Twenty of these plates a year go into flooded robot frames, four to a robot: one above and one below on each side of a tubular hull. Positions count from the hull's centreline (x) and the plate's mid-length (y). Around y = ±130 upright plates meet the deck, each with a 14 mm tab at x = 81 and M3 screws at x = 66 and 96. Bulkheads 3 mm thick stand 20 mm either side of that line, an upper rib of 3 mm on it, and lower ribs of 5 mm at 10 mm either side. Brackets need M3 screws at x = 73 and 89, y = ±160.5. The belly cover's screws, at x = 83, y = ±96, need nuts that no spanner can reach. Side panels, weights and cable ties fix between the hips in 16 mm steps. The hull reaches x = 43 at deck height. In salt water, a stalled limb twists its hip with 8.4 N m in the deck's plane, so that one of its two bulkheads pulls and the other pushes with 210 N.

One plate can serve all four places if it carries the slots for both upper and lower ribs, so I cut every row in each deck and leave some empty. Left and right are the same plate turned over.

It is 3 mm phenolic laminate, routed, which salt water doesn't corrode. Slots are 0.2 mm larger than the tabs, with relieved corners so that a square tab seats. Each bulkhead has one tab in the deck above and one in the deck below. Should a single tab take the whole 210 N, it bears on the 0.94 mm of its slot's end that the corner reliefs leave, and over only 1.87 mm of the deck's 3, as the tab is relieved at its root too: 210 / (0.94 × 1.87) = 119 MPa. The laminate takes that, as it crushes edgewise at some 150 MPa or more. Between neighbouring slots more than 5 mm of material remains.

The plate runs from x = 52, clear of the hull, to 116 at the waist and 110 at the ends, and is 332 mm long. Three rows of thirteen holes at 16 mm pitch take panels, weights and ties. Where the belly's screws come, two holes are opened to 4.2 mm for pressed-in nuts.

The model, in CadQuery:

```python
"""Deck. A fixed support, upper or lower: it carries two hips, the ribs and a grid of holes for weights and ties."""

import cadquery as cq

PLATE = 3
BOLT_HOLE = 3.2
BROACH_HOLE = 4.2
SLOT_PLAY = 0.2
RELIEF, RELIEF_IN = 0.8, 0.55  # dog-bones for a cutter of 1.5
DECK_JOINT = ((-15, 15), (0,), 14)
HIP_Y = 130
DECK_IN, DECK_OUT, DECK_END_OUT, DECK_END, DECK_WAIST = 52, 116, 110, 166, 95
DECK_JOINT_X = 81
GRID_X, GRID_PITCH, GRID_ROWS = (67, 83, 99), 16, 13
BRACKET_HOLES_X, BRACKET_HOLES_Y = (73, 89), 160.5
LOWER_RIB_Y, LOWER_RIB_T = 10, 5  # a pair under each upper rib, of 5 mm sheet
BULKHEAD_Y = 20
BELLY_SCREW_X = GRID_X[1]
BELLY_SCREW_Y = 96


def face_cuts(joint, thickness=PLATE):
    """The slots and screw holes that take an edge lying along x."""
    screws, places, wide = joint
    long, high = wide + SLOT_PLAY, thickness + SLOT_PLAY
    corners = [
        (at + i * (long / 2 - RELIEF_IN), j * (high / 2 - RELIEF_IN))
        for at in places
        for i in (1, -1)
        for j in (1, -1)
    ]
    return (
        cq.Workplane("XY")
        .pushPoints([(at, 0) for at in places])
        .rect(long, high)
        .extrude(PLATE, both=True)
        .pushPoints(corners)
        .circle(RELIEF)
        .extrude(PLATE, both=True)
        .pushPoints([(at, 0) for at in screws])
        .circle(BOLT_HOLE / 2)
        .extrude(PLATE, both=True)
    )


half = [(DECK_OUT, DECK_WAIST), (DECK_END_OUT, DECK_WAIST + 12), (DECK_END_OUT, DECK_END), (DECK_IN, DECK_END)]
grid = [(x, (row - (GRID_ROWS - 1) / 2) * GRID_PITCH) for x in GRID_X for row in range(GRID_ROWS)]

result = (
    cq.Workplane("XY")
    .polyline(half + [(x, -y) for x, y in reversed(half)])
    .close()
    .extrude(PLATE / 2, both=True)
    .edges("|Z")
    .fillet(12)
    .faces(">Z")
    .workplane(origin=(0, 0, 0))
    .pushPoints(grid)
    .hole(BOLT_HOLE)
    .pushPoints([(x, end * BRACKET_HOLES_Y) for x in BRACKET_HOLES_X for end in (1, -1)])
    .hole(BOLT_HOLE)
    .pushPoints([(BELLY_SCREW_X, BELLY_SCREW_Y), (BELLY_SCREW_X, -BELLY_SCREW_Y)])
    .hole(BROACH_HOLE)
)

rows = [(-BULKHEAD_Y, PLATE), (-LOWER_RIB_Y, LOWER_RIB_T), (0, PLATE), (LOWER_RIB_Y, LOWER_RIB_T), (BULKHEAD_Y, PLATE)]

for end in (1, -1):
    for y, mate in rows:
        result = result.cut(face_cuts(DECK_JOINT, mate).translate((DECK_JOINT_X, end * HIP_Y + y, 0)))
```
